Two cemented panes sit in the front lid of a thermal camera's flameproof housing, and this part backs them from inside, in a round recess of 90 mm. From the recess's centre, the round pane of 47 mm lies 21 mm up, in front of a 34 mm lens, and the oval pane of 48 × 24 mm lies 27 mm down, in front of a 16 mm lens; both panes end flush with the recess floor, and the lenses end 3 mm behind it. Pressure inside pushes the panes outwards onto their lips, so the part only has to stop them from being knocked inwards, without hiding the view; 120 are needed a year.

There are only 3 mm between panes and lenses, so the part must be thin. One flat sheet can back both. I cut it by laser from 2 mm 304, which leaves 1 mm to the lenses.

The disc is 89 mm across and drops into the recess with 0.5 mm all round. Its round opening is 41 mm, so it overlaps the pane by about 3 mm and still clears the 34 mm lens. The oval opening is 43 × 19 mm and overlaps its pane by more than 2 mm.

Four M3 screws hold it, 33 mm to each side and 16 mm above and below the centre, where neither opening is in the way. As pressure presses the panes away from the sheet, these screws carry no explosion load. An 18 mm web between the openings supports both panes on their inner sides.

The model, in CadQuery:

```python
"""Window retainer."""

import cadquery as cq

CLEAR = {2: 2.4, 2.5: 2.9, 3: 3.4, 4: 4.5, 5: 5.5, 6: 6.6, 8: 9, 10: 11}


def both_sides(points):
    """A left half (x > 0) and its mirror image, in order round the outline."""
    return [*points, *[(-p[0], *p[1:]) for p in points[::-1]]]


THERMAL_WINDOW_D = 42
THERMAL_Z = 21
OVAL = (44, 20)
OVAL_Z = -27
LID_RECESS_D = 90
RETAINER_T = 2
RETAINER_SCREWS = both_sides([(33, -16), (33, 16)])


def thermal_windows(round_d, oval_more, depth, z=0):
    return (
        cq.Workplane("XY", origin=(0, 0, z))
        .pushPoints([(0, THERMAL_Z)])
        .circle(round_d / 2)
        .extrude(depth)
        .pushPoints([(0, OVAL_Z)])
        .slot2D(OVAL[0] + oval_more, OVAL[1] + oval_more)
        .extrude(depth)
    )


retainer = (
    cq.Workplane("XY")
    .circle(LID_RECESS_D / 2 - 0.5)
    .extrude(RETAINER_T)
    .cut(thermal_windows(THERMAL_WINDOW_D - 1, -1, RETAINER_T))
    .pushPoints(RETAINER_SCREWS)
    .circle(CLEAR[3] / 2)
    .cutThruAll()
)

result = retainer
```
